This piece joins a small electric motor to a foam block on a model aircraft.

- Datum: motor axis at the motor's mounting face; forward is toward the foam. Left is seen from behind.
- Motor: four lugs 1.5 mm thick on a 23 mm square, fixed by 2.2 mm tapping screws 6.5 mm long.
- The motor's shaft end and its 6 mm clip stand 1.8 mm forward of the mounting face.
- Three 1.2 mm wires leave the motor side by side, 8.5 mm left of the axis, and pass forward.
- Foam block: rear face 36 mm wide and 35 mm high, glued on. Sockets can be drilled in it.
- Loads: 3.5 N of thrust pressing forward, 0.05 N m of torque, and knocks when a blade strikes the ground.
- 400 a year.

Foam cannot hold a screw, so the plate has to, and it must spread the motor's load over the foam. A 30 mm square of ABS, 2 mm thick, does the spreading and takes glue.

Two millimetres is too little thread for a 2.2 mm screw. Behind each lug I add a boss 5.5 mm in diameter and 3 mm long, which gives the screw its full 5 mm beyond the lug. The torque puts only 50 / (4 x 16.3) = 0.8 N across each screw. The bosses also drop into the block's sockets and locate the plate while the glue sets; their ends are chamfered to find the way in.

One keyhole serves shaft and wires: an 8 mm hole clears the 6 mm clip, and a 5 mm slot runs left to the wires. The bosses rule out cutting it from flat sheet by laser, so it is routed from thicker ABS.

The part in OpenSCAD (millimetres):

```openscad
// Motor plate.
//
// The origin is on the motor's axis at the face glued to the foam. z runs aft, so the motor's
// mounting face is at z = PLATE_T; left is -x.

$fn = 96;

PLATE_W = 30;
PLATE_T = 2;
PLATE_R = 1;
// keyhole in the plate
SHAFT_ROOM_D = 8;
WIRE_EXIT_X = -8.5;
WIRE_EXIT_W = 5;
LUG_PITCH = 23;
LUG_PILOT = 1.7;
BOSS_D = 5.5;
BOSS_L = 3;
EDGE_BREAK = 0.3;
eps = 0.01;

module lug_places() {
    for (p = [[-1, 1], [1, 1], [1, -1], [-1, -1]])
        translate(p * LUG_PITCH / 2) children();
}

module keyhole() {
    circle(d = SHAFT_ROOM_D);
    hull() {
        circle(d = WIRE_EXIT_W);
        translate([WIRE_EXIT_X, 0]) circle(d = WIRE_EXIT_W);
    }
}

module boss() {
    translate([0, 0, -BOSS_L]) hull() {
        cylinder(d = BOSS_D - 2 * EDGE_BREAK, h = BOSS_L + eps);
        translate([0, 0, EDGE_BREAK]) cylinder(d = BOSS_D, h = BOSS_L - EDGE_BREAK + eps);
    }
}

difference() {
    union() {
        linear_extrude(PLATE_T) difference() {
            offset(r = PLATE_R) square(PLATE_W - 2 * PLATE_R, center = true);
            keyhole();
        }
        lug_places() boss();
    }
    lug_places()
        translate([0, 0, -BOSS_L - eps])
            cylinder(d = LUG_PILOT, h = BOSS_L + PLATE_T + 2 * eps);
}
```
